A small stepper drives the lead screw of a laser marker's lift. This part holds the motor inside the lift's column.

- Datum: the motor's front face on the column's axis; z up, y rear.
- Motor, hanging below: 28 mm square, 200 g, 0.12 N·m; 22 mm pilot, 2 mm high; M2.5 threads 2.5 mm deep at x and y ±11.5.
- Coupling: 12 mm across, from z 12 up. Its lower set screw, at z 16, is tightened from the front. It tolerates 0.5 mm between the axes and passes no thrust.
- Column: 72 × 30 mm inside. M4 screws through both narrow sides at (y ±7.5, z 13.5) and (0, 5.5); their tips reach x ±32.
- Next block: z 24.
- Sliding through: 8 mm rods at x ±27, y ±7.5, and an 8 mm cable tube at x 18.5, y 0.
- Wires pass at x -17.5, y 0.
- Quantity: 1,000 a year.

The load is small: 2 N of motor weight, and 0.12 / (4 × 0.0163) = 1.8 N of torque reaction at each motor screw. Access and room decide the shape.

I mill a U from 6061-T6, 71.7 × 29.7 mm and 19 mm high. Its web is 6 mm thick, so an M2.5 × 8 screw enters the motor by 2 of the 2.5 mm available. A 22.03 mm bore centres the pilot, closely enough for a coupling that forgives 0.5 mm.

Above the web, a gap 42 mm wide runs from front to rear. It clears the coupling, and a key reaches the set screw and the motor screws through it.

The two uprights take three M4 threads each. Their screws stop 0.75 mm short of the rod holes. Those holes are 8.5 mm, so the rods run free here and are guided elsewhere. The cable tube has a 9 mm hole and the wires one of 10 mm.

The part in build123d (millimetres):

```python
"""Motor bracket."""

from build123d import *

UP = (0, 0, 1)
DOWN = (0, 0, -1)
REAR = (0, 1, 0)
RIGHT = (1, 0, 0)
HIGH = (Align.CENTER, Align.CENTER, Align.MAX)
SIDES = (1, -1)
PITCH = {1.6: 0.35, 2: 0.4, 2.5: 0.45, 3: 0.5, 4: 0.7, 5: 0.8}  # ISO 261 coarse
CLEAR = {1.6: 1.8, 2: 2.4, 2.5: 2.9, 3: 3.4, 4: 4.5, 5: 5.5}  # ISO 273 medium
LEAD_IN = 0.3
COL_W = 76
COL_D = 34
COL_WALL = 2
BLOCK_PLAY = 0.3  # in the unmachined tube
BLOCK_W, BLOCK_D, BLOCK_R = COL_W - 2 * COL_WALL - BLOCK_PLAY, COL_D - 2 * COL_WALL - BLOCK_PLAY, 2
ROD_X = 27
ROD_Y = 7.5
ROD_WAY = 8.5
RODS = [(a * ROD_X, b * ROD_Y) for a in SIDES for b in SIDES]
BRACKET_SCREWS = [(-ROD_Y, 164.5), (ROD_Y, 164.5), (0, 156.5)]
CABLE_X = 18.5
BRACKET_Z, BRACKET_H, BRACKET_WEB, BRACKET_GAP = 151, 19, 6, 42
PILOT_SEAT = 22.03
TUBE_WAYS = {"carriage": 8.1, "guide": 8.5, "free": 9}  # holes for the cable tube
WIRE_WAY = 10  # in the motor bracket
CONDUIT_AT = (-17.5, 3)
STEPPER_P = 23  # pitch of the four screw holes


def place(point, way=UP, across=None):
    """A place whose z points along way."""
    return Plane(origin=point, x_dir=across or (REAR if abs(way[0]) == 1 else RIGHT), z_dir=way).location


def level(points, z, about=(0, 0)):
    return [(about[0] + x, about[1] + y, z) for x, y in points]


def block(x0, x1, y0, y1, z0, z1, mode=Mode.ADD):
    with Locations(((x0 + x1) / 2, (y0 + y1) / 2, (z0 + z1) / 2)):
        Box(abs(x1 - x0), abs(y1 - y0), abs(z1 - z0), mode=mode)


def drill(points, face, d, depth):
    """Holes at points on a face that looks along face."""
    with Locations(*[place(p, face) for p in points]):
        Cylinder(d / 2, depth, align=HIGH, mode=Mode.SUBTRACT)


def bore(points, face, d, depth):
    """H7 seats with a lead-in."""
    drill(points, face, d, depth)
    with Locations(*[place(p, face) for p in points]):
        Cone(d / 2, d / 2 + LEAD_IN, LEAD_IN, align=HIGH, mode=Mode.SUBTRACT)


def tap(points, face, d, depth):
    """Threads; the tap drill goes two pitches further. Those at y 7.5 and -7.5 open into the rod holes, those at y 0 are blind."""
    drill(points, face, d, depth)
    drill(points, face, d - PITCH[d], depth + 2 * PITCH[d])


def side_holes(spots, z0, half, d, depth, kind=drill):
    """The same holes in both narrow sides."""
    for s in SIDES:
        kind([(s * half, y, z - z0) for y, z in spots], (s, 0, 0), d, depth)


def column_block(high, inset=0):
    with BuildSketch() as section:
        RectangleRounded(BLOCK_W - 2 * inset, BLOCK_D - 2 * inset, BLOCK_R)
    extrude(section.sketch, high)


with BuildPart() as bracket:
    column_block(BRACKET_H)
    block(-BRACKET_GAP / 2, BRACKET_GAP / 2, -BLOCK_D, BLOCK_D, BRACKET_WEB, BRACKET_H, Mode.SUBTRACT)
    bore([(0, 0, 0)], DOWN, PILOT_SEAT, BRACKET_WEB)  # NEMA 11 face
    drill([(a * STEPPER_P / 2, b * STEPPER_P / 2, 0) for a in SIDES for b in SIDES], DOWN, CLEAR[2.5], BRACKET_WEB)
    drill(level(RODS, 0), DOWN, ROD_WAY, BRACKET_H)
    drill([(CABLE_X, 0, 0)], DOWN, TUBE_WAYS["free"], BRACKET_H)
    drill([(CONDUIT_AT[0], 0, 0)], DOWN, WIRE_WAY, BRACKET_H)
    side_holes(BRACKET_SCREWS, BRACKET_Z, BLOCK_W / 2, 4, 6, tap)

result = bracket.part
```
